A keyboard drawer in a steel cabinet needs a front that closes its hole in the cabinet's 1.5 mm skin and lies flush with it when shut. The hole is 543 mm wide and 103 mm high with 2 mm corners. Taking its lower edge as datum, the drawer's tray behind is 500 mm wide and stands from 11.5 to 61.5 mm, and a frame tube crosses behind the hole from 71.5 mm upward. The operator pulls the drawer out 210 mm by hand, often in gloves, and knees and sleeves pass close by, so nothing may stick out. The tray's front wall can be cut to suit. Build rate: 200 a year.

A flat sheet does the whole job. At 540 x 100 mm it leaves 1.5 mm all round in the hole, enough for the coating and for setting the drawer. At 1.5 mm thick it lies flush with the skin.

Since nothing may stick out, the handle is an opening: 110 x 24 mm with 10 mm corners, wide enough for four gloved fingers. It sits 24 mm above the front's own lower edge, or 25.5 mm above the hole's, so it falls within the height of the tray's wall, where the same cut can be made.

The front reaches about 30 mm up over the frame tube and meets it when the drawer shuts, so it is also the closing stop.

It is laser cut from DC01 and welded to the tray. All edges, the finger opening's included, are broken by 0.3 mm for hands and powder.

The model, in CadQuery:

```python
"""Drawer front.

x runs from its middle, z outward from its back face. y is the height over the floor, where the hole's lower edge lies at 668.5.
"""

import cadquery as cq

EDGE_BREAK = 0.3  # on all cut edges, on both faces


def both(half, middle=0):
    return (middle - half, middle + half)


SKIN = 1.5
DRAWER_FRONT = (*both(270), 670, 770)
DRAWER_PULL, PULL_R = (*both(55), 694, 718), 10


def slab(x0, x1, y0, y1, r):
    return (
        cq.Workplane("XY", origin=(x0, y0, 0))
        .box(x1 - x0, y1 - y0, SKIN, centered=False)
        .edges("|Z")
        .fillet(r)
    )


def break_edges(piece):
    """Breaks every cut edge on both faces of a flat sheet."""
    return piece.faces("|Z").edges().chamfer(EDGE_BREAK)


front = slab(*DRAWER_FRONT, 2).cut(slab(*DRAWER_PULL, PULL_R))

result = break_edges(front)
```
